- Plain bearing for one side of a screw jack that swings as a glass lifter tilts.
- Housing: a steel lug 9.53 mm thick with a reamed 22 mm bore.
- Shaft: a steel trunnion of 15.9 mm.
- The jack's cradle ends 2.6 mm from the lug's inner face; steel must not rub on steel there.
- Load: up to 7.5 kN across the shaft, at the jack's full rating.
- Motion: less than 10° to either side, slow, a few times an hour.
- Outdoors, with little care.
- 80 a year.

Slow swinging under a high load suits bronze on steel, and phosphor bronze stands rain. The bush is turned from bar in one chucking, flange and bore together.

The outside is 22.06 mm, a press fit in the 22 mm housing. Pressing closes the 16 mm bore by about 0.05 mm, so the 15.9 mm trunnion keeps some 0.05 mm of play.

A flange of 28 mm, 2.3 mm thick, fills the gap beside the cradle and leaves 0.3 mm. It takes side thrust and lengthens the bore to about 11.5 mm. The pressure at full rating is then 7,500 / (16 × 11.5) = 41 MPa, acceptable at this speed with grease, but not dry. The bore and the flange's face get waterproof grease at assembly, and need fresh grease at the yearly service. As drawn, none can get in unless the jack is taken out, which misses the need for little care. So the trunnion must get an angled M6 grease nipple in its outer end, fitted once the bush is on, and a 3 mm way from there to the middle of the bore. The way comes out square to the jack's screw, clear of the load. The far end is chamfered to enter the housing.

The model, in FreeCAD:

```python
"""Trunnion bush."""

import FreeCAD as App
import Part
from FreeCAD import Vector

PLATE = 9.53
BUSH_PRESS = 0.06
TRUNNION_D = 16
TRUNNION_BUSH_D = 22
TRUNNION_FLANGE_T = 2.3


def spin(profile):
    """Revolves (diameter, z) corners about the Z axis."""
    points = [Vector(d / 2, 0, z) for d, z in profile]
    section = Part.Face(Part.makePolygon(points + points[:1]))
    return section.revolve(Vector(0, 0, 0), Vector(0, 0, 1), 360)


def bush_profile(outer, bore, flange_d, flange_t):
    return [
        (bore, -flange_t),
        (flange_d, -flange_t),
        (flange_d, 0),
        (outer + BUSH_PRESS, 0),
        (outer + BUSH_PRESS, PLATE - 0.6),
        (outer - 0.6, PLATE),
        (bore + 0.6, PLATE),
        (bore, PLATE - 0.3),
    ]


TRUNNION_BUSH_PROFILE = bush_profile(TRUNNION_BUSH_D, TRUNNION_D, 28, TRUNNION_FLANGE_T)

result = spin(TRUNNION_BUSH_PROFILE)
Part.show(result)
```
